A camera plate tilts on two arms, one at each end of a cross shaft. This arm is fixed to the shaft for good, and its edges also meet the end stops. Datum: the tilt axis at the arm's inner face; y toward the plate, z rearward at home.

- Shaft: 6.34 mm, with a 2.5 mm cross hole 4.75 mm outward from the inner face.
- Plate: 25.4 mm wide, seated at y = 32.65, held by two M3 screws 16 mm apart, also 4.75 mm outward.
- A 22 mm spacer disc bears on the inner face.
- Stops: two fixed pegs, 2.5 mm in diameter, reach 3 mm into the arm's plane at (y, z) = (−1.3, 19.7) and (−13.8, −16.5). They must allow 31° of tilt rearward and 80° forward, then stop the arm.
- Torque: up to 3.9 N m.
- Yearly need: 400.

The arm works as lever and stop at once, so its outline follows from the pegs. With straight edges 12.7 mm either side of the axis it meets them at about 49° rearward and 89° forward, past the working range. That width also matches the 25.4 mm plate. The tail ends 11.5 mm behind the axis. Its corners swing at 17.1 mm, inside the nearer peg, whose inner side is at 18.5 mm.

The arm is 9.5 mm thick, which puts the shaft's cross hole and the plate's screws on its mid-plane.

A 2.5 mm hole runs through the full width and takes a spring pin through the shaft. At 3.9 N m the pin sees 3.9 / 0.00634 = 615 N at each side of the shaft. Unlike a clamp, it cannot slip when the arm hits a peg.

I mill it from 6061-T6 flat bar and anodise it. The M3 threads are 8 mm deep.

The part in CadQuery (millimetres):

```python
"""Pinned arm."""

import math
import cadquery as cq

REACH = 39  # tilt axis to payload face
LEAD_IN = 0.3
DRILL_POINT = 118
M3 = (3, 0.5, 2.5)
BORE = 6.35
ARM_WIDE, ARM_THICK, ARM_TAIL, PLATE_THICK = 25.4, 9.5, 11.5, 6.35
ARM_LONG = REACH - PLATE_THICK
PIN_D = 2.5
PLATE_SCREW_PITCH = 16
PLATE_TAP = 8


def tap_drill_depth(thread, depth):
    return depth + 1.6 * thread[1]


def tapped(body, mouths, thread, depth):
    """Blind tapped holes."""
    r, drill_r = thread[0] / 2, thread[2] / 2
    drill_depth = tap_drill_depth(thread, depth)
    tip = drill_r / math.tan(math.radians(DRILL_POINT / 2))
    tool = (
        cq.Workplane("XY")
        .polyline([
            (0, LEAD_IN),
            (r, LEAD_IN),
            (r, -depth),
            (drill_r, -depth),
            (drill_r, -drill_depth),
            (0, -drill_depth - tip),
        ])
        .close()
        .revolve(360, (0, 0, 0), (0, 1, 0))
    )
    for at in mouths:
        body = body.cut(tool.translate(at))
    return body


def arm_blank():
    """What both arms share; z runs outward from the inner face."""
    blank = (
        cq.Workplane("XY", origin=(0, -ARM_TAIL, 0))
        .box(ARM_WIDE, ARM_TAIL + ARM_LONG, ARM_THICK, centered=(True, False, False))
        .faces("<Z")
        .workplane(origin=(0, 0, 0))
        .hole(BORE)
        .faces("<Z")
        .edges("%CIRCLE")
        .chamfer(LEAD_IN)
    )
    mouths = [(i * PLATE_SCREW_PITCH / 2, ARM_LONG, ARM_THICK / 2) for i in (-1, 1)]
    return tapped(blank, mouths, M3, PLATE_TAP)


arm = (
    arm_blank()
    .faces("<X")
    .workplane(origin=(0, 0, ARM_THICK / 2))
    .hole(PIN_D)
)

result = arm
```
